- Camera end of a 35 mm rangefinder lens. It carries the focusing sleeve and the depth-of-field scale. Datum: the flange face.
- Camera: thread 39 mm x 26 per inch, 55 degrees, on a spigot 3 to 5 mm long behind the datum.
- Focusing sleeve: right-hand thread, 36 mm outside, 0.5 mm deep, 30 degree form, five starts, lead 5.4 mm. Its threaded length moves between 3.5 mm behind and 5.3 mm ahead.
- Rotating scale band, 43.7 mm inside and 45.5 mm outside. Its rear edge is 2.5 mm ahead at infinity, 5.3 mm at near focus.
- Guide key: rests 5.7 mm ahead, under four M1.6 x 4 screws at 19.6 mm radius, 19 and 30 degrees either side of its centre.
- Marks for f/3.5, 5.6, 8, 11, 16 and 22: 5 degrees per f-number either side of an index 143 degrees from the key, anticlockwise seen from the front.
- Torque 1.5 N m; hands and rain; diameter up to 53 mm.
- 1,500 a year.

The sleeve has to pass inside the camera thread, and that sets the wall of the 3.7 mm spigot: 0.8 mm between the 36.1 mm helicoid root and the 37.7 mm relief next to the flange. Brass suits a thin thread that is screwed on and off for years. Chrome protects the outside; the helicoid is masked.

The piece is turned from tube. The helicoid runs right through, so cutter and lap can leave at both ends.

A ring-shaped groove, 42.6 to 45.8 mm across with its floor at 2.3 mm, takes the scale band with 0.15 mm outside it and 0.2 mm below at infinity. The metal inside the groove is 3.25 mm thick and takes the key's four tapped holes, 4.4 mm deep.

The 48 mm rim bevels to 46.6 mm to present 13 engraved vee marks. That leaves the lip 0.4 mm thick at its edge, and 0.29 mm under the marks, which are 0.11 mm deep. I accept that, as the lip carries only the marks. A timed threaded fixture clocks holes and marks to the threads.

The part in FreeCAD (millimetres):

```python
"""Mount body."""

from math import ceil, cos, floor, radians, sin, tan

import FreeCAD as App
import Part
from FreeCAD import Vector

MOUNT_THREAD = 39
MOUNT_PITCH = 25.4 / 26
MOUNT_ROOT = 37.8
MOUNT_TIP = 0.24
MOUNT_ANGLE = 55
RELIEF = 0.8
SCREW = 1.6
OUTER_HELIX, OUTER_LEAD, OUTER_STARTS, OUTER_TIP = 36, 5.4, 5, 0.384
HELIX_DEEP, HELIX_ANGLE, ROOT_PLAY, LEAD_IN = 0.5, 30, 0.05, 0.6
OUTER_CORE = OUTER_HELIX - 2 * HELIX_DEEP
INDEX_AT, DEPTH_PER_STOP = -127, 5
F_STOPS = (22, 16, 11, 8, 5.6, 3.5)
TICK_DEEP = 0.11
TICK_ANGLE = 120
MOUNT_D, MOUNT_L, BEVEL_Z, BEVEL_D = 48, 5.7, 3.3, 46.6
SPIGOT_L, SPIGOT_NECK = 3.7, 37.7
MOAT_IN, MOAT_OUT, MOAT_FLOOR = 42.6, 45.8, 2.3  # room for the scale band
KEY_AT = 90
KEY_R = 19.6
KEY_SCREW_ANGLES = (19, 30)
KEY_HOLE_DEEP = 4.4

DEPTH_TICKS = [INDEX_AT + DEPTH_PER_STOP * stop for stop in (0, *F_STOPS, *(-stop for stop in F_STOPS))]
KEY_SCREWS = [(KEY_R * cos(radians(KEY_AT + side * angle)), KEY_R * sin(radians(KEY_AT + side * angle)))
              for side in (1, -1) for angle in KEY_SCREW_ANGLES]
# root, crest, tip, angle, lead, starts, at, low, high
OUTER_FORM = (OUTER_TIP, HELIX_ANGLE, OUTER_LEAD, OUTER_STARTS)
SPIGOT_CUT = (MOUNT_ROOT, MOUNT_THREAD, MOUNT_TIP, MOUNT_ANGLE, MOUNT_PITCH, 1, -1.5, -SPIGOT_L, -RELIEF)
MOUNT_CUT = (OUTER_HELIX + 2 * ROOT_PLAY, OUTER_CORE, *OUTER_FORM, 0, -SPIGOT_L, MOUNT_L)


def section(*corners):
    """Half section of a turned piece as (radius, z). A corner is (diameter, z) or (diameter, z, chamfer);
    the outside runs from rear to front, then the bore runs back."""
    points, line = [complex(corner[0] / 2, corner[1]) for corner in corners], []
    for k, (point, corner) in enumerate(zip(points, corners)):
        ways = [points[k - 1] - point, points[(k + 1) % len(points)] - point]
        line += [point + way / abs(way) * corner[2] for way in ways] if corner[2:] else [point]
    return [(point.real, point.imag) for point in line]


def outline(points):
    """Closed wire through (radius, z) points in the XZ plane."""
    corners = [Vector(r, 0, z) for r, z in points]
    return Part.makePolygon(corners + corners[:1])


def vee(start, end, deep, angle):
    """An engraved groove under the line from start to end, both (radius, z)."""
    way, high = Vector(end[0] - start[0], 0, end[1] - start[1]), deep + 0.02
    half = high * tan(radians(angle / 2))
    origin = Vector(start[0], 0, start[1])
    out = Vector(way.z, 0, -way.x)
    out.normalize()
    bottom = origin - out * deep
    top = origin + out * (high - deep)
    side = Vector(0, half, 0)
    return Part.Face(Part.makePolygon([bottom, top - side, top + side, bottom])).extrude(way)


def helix_grooves(root, crest, tip, angle, lead, starts, at, low, high):
    """The grooves of a thread, turn by turn."""
    way, pitch = 1 if crest > root else -1, lead / starts
    mouth = crest / 2 + 0.03 * way
    half = tip / 2 + abs(mouth - root / 2) * tan(radians(angle / 2))
    profile = outline([(root / 2, -tip / 2), (mouth, -half), (mouth, half), (root / 2, tip / 2)])
    helix = Part.Wire(Part.makeHelix(lead, lead, root / 2))
    turn = helix.makePipeShell([profile], True, True)
    steps = range(floor((low - lead - at) / pitch), ceil((high - at) / pitch) + 1)
    return [turn.translated(Vector(0, 0, at + step * pitch)) for step in steps]


MOUNT = section((SPIGOT_NECK, -SPIGOT_L), (MOUNT_THREAD, LEAD_IN - SPIGOT_L), (MOUNT_THREAD, -RELIEF), (SPIGOT_NECK, -RELIEF), (SPIGOT_NECK, 0),
                (MOUNT_D, 0, 0.5), (MOUNT_D, BEVEL_Z), (BEVEL_D, MOUNT_L), (OUTER_CORE, MOUNT_L, LEAD_IN), (OUTER_CORE, -SPIGOT_L, LEAD_IN))
DEPTH_TICK = ((MOUNT_D / 2, BEVEL_Z), (BEVEL_D / 2, MOUNT_L))

mount = Part.Face(outline(MOUNT)).revolve(Vector(0, 0, 0), Vector(0, 0, 1), 360)
for groove in helix_grooves(*MOUNT_CUT) + helix_grooves(*SPIGOT_CUT)[:-1]:
    mount = mount.cut(groove)

moat_at = Vector(0, 0, MOAT_FLOOR)
moat = Part.makeCylinder(MOAT_OUT / 2, MOUNT_L, moat_at).cut(Part.makeCylinder(MOAT_IN / 2, MOUNT_L, moat_at))
mount = mount.cut(moat)
for x, y in KEY_SCREWS:
    mount = mount.cut(Part.makeCylinder(SCREW / 2, KEY_HOLE_DEEP, Vector(x, y, MOUNT_L - KEY_HOLE_DEEP)))

tick = vee(*DEPTH_TICK, TICK_DEEP, TICK_ANGLE)
for angle in DEPTH_TICKS:
    mount = mount.cut(tick.rotated(Vector(0, 0, 0), Vector(0, 0, 1), angle))

result = mount
Part.show(result)
```
